While an inspection platform is turned by hand, a hardened lock pin presses up against its underside and must slide there until it reaches its socket. The soft aluminium needs a track.

- Datum: the turning axis at the platform's underside, y to the rear.
- The platform is 12 mm thick and 580 mm wide, but reaches only from y −112 to y 29.
- A steel flange 56 mm across is bolted under its centre.
- The pin runs at radius 42 mm with a flat tip 8 mm across and a body of 9.97 mm, pushed up by 100 N. The socket, 22 mm outside, is at (0, −42).
- When drawn back, the pin's tip is 3.5 mm below the underside. The next fixed part is 11 mm below it.
- Twelve a year.

The drawn-back pin leaves 3.5 mm, so the track has to be thin: 2 mm spring steel, laser-cut from hard strip, which needs no heat treatment afterwards. The pin then clears it by 1.5 mm.

The ring runs from 56.4 mm, just outside the flange, to 94 mm, which keeps the 8 mm tip 1 mm inside its edge. A 10.6 mm hole lets the pin through to the socket, and a round lobe there carries the ring out over the socket's full width.

Behind the axis the platform ends at y 29, so the ring must carry the pin alone. The load acts 13 mm beyond the edge: 1,300 N mm on a chord 74 mm wide and 2 mm thick is about 26 MPa.

Screws within the track would hang in the pin's way. Two ears, 124 mm across, therefore take four M4 screws at (±54, ±18), where their heads pass 6 mm outside the pin.

The part in CadQuery (millimetres):

```python
"""Lock ring. The hard track under the platform on which the lock pin rides until it enters its socket.
Its origin is on the turning axis at the ring's lower face; the upper face, z = 2, lies against the platform's underside."""

import cadquery as cq

SIDES = (-1, 1)


def grid(dx, dy, x=0, y=0):
    """Four points, dx by dy apart, about (x, y)."""
    return [(x + i * dx / 2, y + j * dy / 2) for i in SIDES for j in SIDES]


CLEAR = {3: 3.4, 4: 4.5, 5: 5.5, 6: 6.6, 8: 9}
LOCK_R = 42
BUSH_SEAT = 22
LOCK_RING, LOCK_RING_EARS, LOCK_RING_HOLE, LOCK_RING_SCREWS = (94, 56.4, 2), (124, 52), 10.6, grid(108, 36)


outside, bore, t = LOCK_RING
ears = cq.Workplane("XY").rect(*LOCK_RING_EARS).extrude(t).edges("|Z").fillet(6)
bush_seat = cq.Workplane("XY").center(0, -LOCK_R).circle(BUSH_SEAT / 2).extrude(t)

ring = (
    cq.Workplane("XY")
    .circle(outside / 2)
    .extrude(t)
    .union(ears)
    .union(bush_seat)
    .faces(">Z")
    .workplane(origin=(0, 0, t))
    .hole(bore)
    .pushPoints([(0, -LOCK_R)])
    .hole(LOCK_RING_HOLE)
    .pushPoints(LOCK_RING_SCREWS)
    .hole(CLEAR[4])
)

result = ring
```
